The rear bearing of a tilting shaft needs a support that also ties the gear case to the frame. Coordinates are from the shaft's axis: x across, y rearward, z up.

The bearing is 30 x 55 x 13 mm, with its rear face at y = 59. It loads the support with up to 1.3 kN radially, and briefly with about 3.5 kN when the shaft is driven against its stop. A cap takes the axial load and is held at y = 61 by six M5 on a 33 mm radius. In front, a disc of 88 mm radius turns between y = 14 and 42. The gear case ends at y = 12, below that disc, with M6 threads at (±16, -104) and 5 mm dowels at (±31, -104).

The frame offers two flat seats at z = -57, behind y = 61, with M8 threads at (±27.5, 78) and one 5 mm dowel at (22.5, 66.5). Each seat is the floor of a pocket that starts at x = ±17.2 and ends at y = 88.3, with a 3.2 mm radius in that corner. Each M8 may be pulled with 1.2 kN. The frame's side walls stand 76 mm apart. Forty a year.

The support has to reach round a turning disc to the case and also stand on the frame. I mill it in one piece from 6061-T6, since a joint between these faces would add its own error to the shaft's position.

The upright is 17 mm thick, from y = 44 to 61, so it clears the disc by 2 mm. It is 75 mm wide and fits between the walls. Its foot runs forward under the disc to the case. The foot's top is at z = -91, 3 mm below the disc's rim. Two long M6 screws go through from behind, with their heads sunk 8 mm.

Two ears, 20 mm wide and 16 mm thick, stand on the frame's seats and take the M8 screws from above. One has the dowel hole. Their rear corners are chamfered by 2 mm for the round corners of the pockets, which leaves 0.16 mm. With a chamfer of 1.5 mm the edges would overlap by 0.02 mm.

The 55 mm seat is 15.2 mm deep and leaves 0.2 mm between its floor and the bearing's front face, so the cap alone sets its place.

The part in FreeCAD (millimetres):

```python
"""Rear cheek."""

import math
import FreeCAD as App
import Part
from FreeCAD import Vector

UP = Vector(0, 0, 1)
BACK = Vector(0, 1, 0)
FRONT = Vector(0, -1, 0)


def polar(r, angle):
    return r * math.cos(math.radians(angle)), r * math.sin(math.radians(angle))


def ring(r, count, first=0):
    return [polar(r, first + 360 * k / count) for k in range(count)]


def pairs(*points):
    """Each point and its mirror image in the first coordinate."""
    return [(side * u, v) for u, v in points for side in (-1, 1)]


PITCH = {3: 0.5, 4: 0.7, 5: 0.8, 6: 1, 8: 1.25, 10: 1.5}
CLEAR = {3: 3.4, 4: 4.5, 5: 5.5, 6: 6.6, 8: 9}
COUNTERBORE = {3: 6.5, 4: 8, 5: 10, 6: 11, 8: 14.5}
HEAD = {3: 5.5, 4: 7, 5: 8.5, 6: 10, 8: 13}
SINK = {d: d + 0.4 for d in HEAD}  # depth of a counterbore
DOWEL = 5
LEAD_IN = 0.5
PITCH_Z = 313
ROLL_Z = 351
SECTOR_TOP = -3
ROLL_UP = ROLL_Z - PITCH_Z
CASE_Y0 = -54
CASE_Y1 = 12
CHEEK_Y = CASE_Y0 - 17
CHEEK_Z = -114
FOOT_SCREWS = pairs((16, -104))
FOOT_DOWELS = pairs((31, -104))
EAR_X, EAR_W, EAR_L, EAR_T, EAR_SCREW_AT, EAR_CHAMFER = 27.5, 20, 27, 16, 17, 2
ROLL_BEARING = (30, 55, 13)
BEARING_CAP_SCREWS = ring(33, 6, 30)
REAR_Y0, REAR_Y1, REAR_FOOT_TOP = 44, 61, -91
EAR_TOP = SECTOR_TOP - ROLL_UP
EAR_DOWELS = [(way * 22.5, face + way * 5.5) for face, way in ((CHEEK_Y, -1), (REAR_Y1, 1))]  # the first is for the support at the shaft's front end, the second for this one


def spots(points, way, level):
    """Places on a face that looks along way, at that coordinate; the points give the other two coordinates."""
    axis = [abs(v) for v in way].index(1)
    return [(Vector(*p[:axis], level, *p[axis:]), way) for p in points]


def holes(places, *steps):
    """Round holes; each step is a diameter and its depth."""
    return [Part.makeCylinder(d / 2, depth, p, way * -1) for d, depth in steps for p, way in places]


def tapped(places, d, depth):
    return holes(places, (d, depth), (round(d - PITCH[d] + 0.01, 1), depth + 3 * PITCH[d]))


def reamed(places, depth, d=DOWEL):
    return holes(places, (d, depth), (d - 0.2, depth + 1))


def counterbored(places, d, through, sink=None):
    return holes(places, (CLEAR[d], through), (COUNTERBORE[d], sink or SINK[d]))


def seats(places, d, depth):
    """Bearing seats with their lead-in."""
    lead_ins = [Part.makeCone(d / 2 + LEAD_IN, d / 2, LEAD_IN, p, way * -1) for p, way in places]
    return holes(places, (d, depth)) + lead_ins


def ears(face, way):
    """Two ears on a cheek's outer face, which are screwed down onto the frame; one takes a dowel."""
    blanks = []
    end = face + way * EAR_L
    for side in (-1, 1):
        u0, u1 = side * EAR_X - EAR_W / 2, side * EAR_X + EAR_W / 2
        plan = [
            (u0, face),
            (u1, face),
            (u1, end - way * EAR_CHAMFER),
            (u1 - EAR_CHAMFER, end),
            (u0 + EAR_CHAMFER, end),
            (u0, end - way * EAR_CHAMFER),
            (u0, face),
        ]
        outline = Part.makePolygon([Vector(x, y, EAR_TOP) for x, y in plan])
        blanks.append(Part.Face(outline).extrude(Vector(0, 0, -EAR_T)))
    drills = counterbored(spots(pairs((EAR_X, face + way * EAR_SCREW_AT)), UP, EAR_TOP), 8, EAR_T)
    drills += holes(spots([EAR_DOWELS[way > 0]], UP, EAR_TOP), (DOWEL, EAR_T))
    return blanks, drills


half = EAR_X + EAR_W / 2
crown = Part.Arc(Vector(half, REAR_Y1, 0), Vector(0, REAR_Y1, half + 2), Vector(-half, REAR_Y1, 0)).toShape()
sides = Part.makePolygon([
    Vector(-half, REAR_Y1, 0),
    Vector(-half, REAR_Y1, CHEEK_Z),
    Vector(half, REAR_Y1, CHEEK_Z),
    Vector(half, REAR_Y1, 0),
])
plate = Part.Face(Part.Wire([crown] + sides.Edges)).extrude(Vector(0, REAR_Y0 - REAR_Y1, 0))
# its foot reaches under the turning disc to the case
foot = Part.makeBox(2 * half, REAR_Y0 - CASE_Y1, REAR_FOOT_TOP - CHEEK_Z, Vector(-half, CASE_Y1, CHEEK_Z))
blanks, drills = ears(REAR_Y1, 1)
cheek = plate.multiFuse([foot] + blanks).removeSplitter()

drills += seats(spots([(0, 0)], BACK, REAR_Y1), ROLL_BEARING[1], ROLL_BEARING[2] + 2.2)
drills += holes(spots([(0, 0)], BACK, REAR_Y1), (ROLL_BEARING[1] - 6, REAR_Y1 - REAR_Y0))
drills += tapped(spots(BEARING_CAP_SCREWS, BACK, REAR_Y1), 5, 9.5)
drills += counterbored(spots(FOOT_SCREWS, BACK, REAR_Y1), 6, REAR_Y1 - CASE_Y1, REAR_Y1 - CASE_Y1 - 41)
drills += reamed(spots(FOOT_DOWELS, FRONT, CASE_Y1), 8.5)
for drill in drills:
    cheek = cheek.cut(drill)

result = cheek.removeSplitter()
Part.show(result)
```
